A hardened 7.01 mm pin carries two gears in a servo, and its upper end must be held sideways in an aluminium cover. The pin reaches 9 mm past the cover's inner face. When the cover is fitted it has to slide on over the pin, and it must come off again for service. At stall the pin pushes sideways with 3.2 kN, and the push reverses with the joint. The cover can be bored to suit, but pockets on both sides begin 8.2 mm from the pin's axis. The yearly need is 1,000.

Straight in the aluminium, a loaded pin that slides and reverses would wear its hole. A pressed-in steel sleeve gives it a hard bore and spreads the load: over a 12 mm outside diameter and 6.9 mm between its chamfers the aluminium sees 3,200/(12 x 6.9) = 39 MPa, where the bare pin would give 51 MPa even over its full 9 mm. Twelve millimetres also leaves 2.2 mm of metal to the pockets.

The sleeve is turned from 42CrMo4 and ground inside and out. It is 12.03 mm across for a 12 mm seat, and that press closes its bore by about 0.01 mm. The bore is therefore ground to 7.03 mm, which ends up 0.01 mm loose on the pin: free to slide, with little added play in the gears.

At 7.5 mm long it is fully filled by the pin. Lead-ins of 0.5 mm at both ends of the bore help it find the pin, and make either end usable.

CAD program (FreeCAD, mm):

```python
"""Cover insert."""

import FreeCAD as App
import Part
from FreeCAD import Vector

LEAD_IN = 0.3
MIDDLE_PIN_D = 7
SLIP = 0.02
PIN_PRESS = 0.01
MIDDLE_PIN_M6 = MIDDLE_PIN_D + PIN_PRESS  # the pin as it is ground, to ISO 286 m6
INSERT_D, INSERT_L, INSERT_PRESS, INSERT_LEAD = 12, 7.5, 0.03, 0.5  # the press closes an insert's bore by 0.01


def turned(profile):
    """The half section, as (diameter, z), of a round piece."""
    points = [Vector(d / 2, 0, z) for d, z in profile]
    return Part.Face(Part.makePolygon(points + points[:1]))


def bore_profile(d, length, lead=LEAD_IN):
    """A through bore with a lead-in at both ends, from the top down."""
    return [(d + 2 * lead, length), (d, length - lead), (d, lead), (d + 2 * lead, 0)]


def rim_profile(d, z0, z1, lead=LEAD_IN):
    """An outside diameter with both edges broken, from the bottom up."""
    return [(d - 2 * lead, z0), (d, z0 + lead), (d, z1 - lead), (d - 2 * lead, z1)]


def insert_profiles(bore):
    return rim_profile(INSERT_D + INSERT_PRESS, 0, INSERT_L), bore_profile(bore, INSERT_L, INSERT_LEAD)


bore = MIDDLE_PIN_M6 + SLIP

outside, inside = insert_profiles(bore)
result = turned(outside + inside).revolve(Vector(0, 0, 0), Vector(0, 0, 1), 360)
Part.show(result)
```
